- A replaceable scuff strip for the exposed side of a robot hand's aluminium block.
- The side is flat for 90 mm between rounded corners. It is 20 mm high up to a step 8 mm short of the middle, and 60 mm high from there on; the strip may stand up to 28 mm high. Datum: the block's mounting face and the middle of this flat.
- Two M4 threads, 11 mm up and 27 mm either side of the middle, usable for 7 mm with M4 × 10 screws.
- A further M4 thread at 34 mm up, 14 mm off the middle, must stay free.
- Light knocks, coolant mist; weight on the hand is unwelcome.
- 200 a year.

Nothing here carries load, so the strip should be light, cheap and easy to change. It is flat 5052 sheet, 3 mm thick, which leaves an M4 × 10 screw exactly the 7 mm of thread that the block offers.

At 88 mm it stays within the 90 mm flat and clear of the rounded corners. It is 22 mm high with its holes in the middle, so it starts level with the mounting face, covers the low part of the side fully and ends 12 mm below the thread that must stay free.

The two 4.5 mm holes are cut by the same laser as the outline, so no drilling follows. The corners have a 2 mm radius. Tumbling takes off the burrs, and anodising protects it from coolant. It weighs about 88 × 22 × 3 × 0.0027 = 16 g.

The part in CadQuery (millimetres):

```python
"""Side plate. The origin is the middle of its back, 11 mm above the block's mounting face; y points away from that face, z out of the block."""

import cadquery as cq

CLEAR = {2: 2.4, 3: 3.4, 4: 4.5, 5: 5.5, 6: 6.6, 8: 9, 10: 11, 12: 13.5}  # ISO 273 medium
SIDE_PLATE_T = 3

side_plate_screws = [(x, 0) for x in (-27, 27)]

result = (
    cq.Workplane("XY")
    .rect(88, 22)
    .extrude(SIDE_PLATE_T)
    .edges("|Z")
    .fillet(2)
    .faces(">Z")
    .workplane(origin=(0, 0, SIDE_PLATE_T))
    .pushPoints(side_plate_screws)
    .hole(CLEAR[4])
)
```
